In a micropipette a thin steel rod slides through a fixed O-ring. This part passes a spring's push on to the ring and leads the rod into it at assembly. Sizes in mm, heights from the top of the ring.

- O-ring: 0.6 inside, 1 mm cord, in a bore of 2.35. The bore starts to widen at 1.6 and is 3.2 across from 2.5 upwards.
- Rod: 0.603 across, with a point 0.2 across. It arrives from above, anywhere inside the spring, and later slides up to 11.75 at every stroke. Its holder comes down to 5.25.
- Spring: 3 outside, 0.3 wire, pushing down with about 1.6 N. All of that force should reach the ring.
- No lubricant may be needed between rod and support.
- It is autoclaved in place at 121 °C for 20 minutes.
- 50,000 are needed each year.

PTFE slides dry on the steel rod and withstands the autoclave. It does not flow like other thermoplastics when melted, so it cannot be injection moulded in the ordinary way, and the piece is turned from rod.

A plug 2.2 mm across and 2.6 mm long enters the ring's bore with 0.075 mm of play a side. The head above it is 3 mm across, to carry the spring. It stays about 0.3 mm above the widening of the bore, so the spring presses on the ring and not on the shoulder.

A 60° funnel, 2.3 mm across, nearly fills the spring's 2.4 mm inside and catches the rod's point wherever it comes down. The rim left around it is 0.35 mm wide, enough for the 0.3 mm wire. The funnel ends in a 0.7 mm hole, which guides the rod with 0.05 mm a side.

The total height is 4.5 mm, which leaves 0.75 mm under the holder.

The part in FreeCAD (millimetres):

```python
"""Seal support."""

import math

import FreeCAD as App
import Part
from FreeCAD import Vector

SUPPORT_D, SUPPORT_H, PLUG_D, PLUG_H, SUPPORT_BORE = 3, 4.5, 2.2, 2.6, 0.7
FUNNEL_D, FUNNEL_ANGLE = 2.3, 60

plug = Part.makeCylinder(PLUG_D / 2, PLUG_H)
head = Part.makeCylinder(SUPPORT_D / 2, SUPPORT_H - PLUG_H, Vector(0, 0, PLUG_H))
support = plug.fuse(head).removeSplitter()

bore = Part.makeCylinder(SUPPORT_BORE / 2, SUPPORT_H + 2, Vector(0, 0, -1))
support = support.cut(bore)

# the funnel leads the rod to the seal
funnel_h = FUNNEL_D / 2 / math.tan(math.radians(FUNNEL_ANGLE / 2))
funnel = Part.makeCone(0, FUNNEL_D / 2, funnel_h, Vector(0, 0, SUPPORT_H - funnel_h))
support = support.cut(funnel)

result = support
Part.show(result)
```
